- Passes load and twist from the top of a prosthetic foot's shaft to a ring-shaped elastomer spring, and ends the stroke in an overload.
- Datum: the flat underside of the shaft's dome, 41 mm across; depths go down from it.
- Shaft collar: a square of 26.9 mm with corners of about 6 mm radius, 2.5 mm deep.
- Spring: its top face seats at 7 mm depth. Its head is 47.8 mm across, with 20 lugs on 21.65 mm radius, 3.6 mm wide and 2.4 mm high.
- Housing neck: 31 mm across, its top at 19 mm depth. A 0.5 mm chamfer round the top edge leaves a face 30 mm across. The stroke must end after 15 mm.
- Loads: 3,000 N and 22 N m through the spring; 5,300 N once on the stop.
- Exposed to rain and sweat. 2,000 a year.

The stop fixes the first height: 19 − 15 = 4 mm below the dome. The square seat cuts away much of that face, so the neck meets only four segments, about 53 mm² in all. At 5,300 N that is 100 MPa, which 7075-T6 bears well below its yield.

The spring's seat lies 7 mm down, inside a rim that reaches 2 mm lower and keeps the ring's head central. Its edge is rounded to 1 mm where the rubber bulges over it. Twenty pockets, each with a lead-in, take the lugs.

The square drives the twist by form, and the bond only has to hold the cap in place. It fits in any of four positions.

The outside, 54.6 mm across and 9 mm high, is turned from bar. The underside is then milled, and the cap is anodised. The sloping outside leaves only about 0.7 mm over the outer ends of the pockets, away from the main load path.

The part in CadQuery (millimetres):

```python
"""Cap. Heights run up from the lower end of the housing; the dome's underside, from which the brief's depths go down, lies at z = 114."""

import math

import cadquery as cq

STROKE = 15
NECK_TOP = 95
LEAD_IN, SMALL_LEAD_IN = 0.5, 0.3
DOME_UNDER = 114
COLLAR_AF = 27
COLLAR_R = 6
CAP_UNDER, CAP_CEILING, CAP_STOP, CAP_STOP_R = 105, 107, NECK_TOP + STROKE, 17
CAP_OUTSIDE = [(27.3, CAP_UNDER, 0.4), (27.3, 107.2, 1.5), (23.8, 110.2, 4), (21.3, DOME_UNDER, 0.6)]
CAP_RECESS_R = 24
RECESS_EDGE_R = 1
LUGS = 20
LUG_W = 3.6
LUG_H = 2.5
LUG_SPAN = 4
LUG_PLAY = 0.1
UPPER_LUG_R = 21.65


def rounded(corners):
    """A face inside corners (x, y, radius)."""
    points = [c[:2] for c in corners]
    face = cq.Sketch().polygon(points + points[:1])
    for x, y, radius in corners:
        if radius:
            face = face.reset().vertices(cq.selectors.NearestToPointSelector((x, y, 0))).fillet(radius)
    return face.reset()


def lug_pocket(radius, width):
    """The pocket for one lug, up from the cap's ceiling, centred on +x."""
    half = math.radians(LUG_SPAN / 2)
    inner, outer = radius - width / 2, radius + width / 2
    x, y = math.cos(half), math.sin(half)
    return (
        cq.Workplane("XY", origin=(0, 0, CAP_CEILING))
        .moveTo(inner * x, -inner * y)
        .threePointArc((inner, 0), (inner * x, inner * y))
        .tangentArcPoint((outer * x, outer * y), relative=False)
        .threePointArc((outer, 0), (outer * x, -outer * y))
        .tangentArcPoint((inner * x, -inner * y), relative=False)
        .close()
        .extrude(LUG_H)
    )


def cap_section():
    return rounded([(0, CAP_STOP, 0), (CAP_STOP_R, CAP_STOP, 0), (CAP_STOP_R, CAP_CEILING, 0), (CAP_RECESS_R, CAP_CEILING, 0), (CAP_RECESS_R, CAP_UNDER, RECESS_EDGE_R),
                    *CAP_OUTSIDE, (0, DOME_UNDER, 0)])


cap = cq.Workplane("XZ").placeSketch(cap_section()).revolve(360, (0, 0, 0), (0, 1, 0))

# square seat, bonded on the collar
seat = (
    cq.Workplane("XY", origin=(0, 0, CAP_STOP))
    .rect(COLLAR_AF, COLLAR_AF)
    .extrude(DOME_UNDER - CAP_STOP)
    .edges("|Z")
    .fillet(COLLAR_R)
)
cap = cap.cut(seat)
cap = cap.newObject(cap.faces(">Z").val().innerWires()[0].Edges()).chamfer(LEAD_IN)

pocket = lug_pocket(UPPER_LUG_R, LUG_W + LUG_PLAY)
for k in range(LUGS):
    cap = cap.cut(pocket.rotate((0, 0, 0), (0, 0, 1), (k + 0.5) * 360 / LUGS))

# lead-in around the mouth of each pocket
cap = (
    cap.edges("%CIRCLE")
    .filter(lambda e: abs(e.Center().z - CAP_CEILING) < 1e-4 and not e.IsClosed())
    .chamfer(SMALL_LEAD_IN)
)

result = cap
```
